A drone's battery, 91 mm wide, 206 mm long and 2.46 kg, must not slip or chafe on its tray when straps pull it down. The tray's flat floor is 89 mm wide and reaches 78 mm forward and aft of its middle, with 4 mm corners, and the two straps, each 20 mm wide, cross 66 mm from the middle. Each aircraft has one such part under each strap, 600 a year in all, in damp sea air.

Grip is wanted where the straps press, so the pad is a strip across the tray, 86 mm wide and 36 mm long. Placed against the floor's end it covers 42 to 78 mm from the middle, and the whole 20 mm strap lies over it. It stays 1.5 mm inside the tray on each side, and its 4 mm corners follow the tray's.

EPDM stands up to damp and weather. One millimetre is enough: the pack's 24 N on two pads of about 3,100 mm² is only 0.004 N/mm². The straps add more: one pulled to 50 N presses with both its sides, so 100 N on its pad, or about 0.03 N/mm². That is still little, so the rubber is there for friction and not as a spring. A thin pad also keeps the battery low.

I cut it from sheet by laser. The shape is a plain rectangle, and 600 a year don't need a tool. It is bonded to the tray.

The part in CadQuery (millimetres):

```python
"""Battery pad, drawn about its own middle, which lies 60 mm from the middle of the tray's floor. Its underside is at z = 0."""

import cadquery as cq

PACK_W = 91
PAD_W = 36
PAD_T = 1

width = PACK_W - 5
length = PAD_W
height = PAD_T
corner = 4

result = (
    cq.Workplane("XY")
    .rect(width, length)
    .extrude(height)
    .edges("|Z")
    .fillet(corner)
)
```
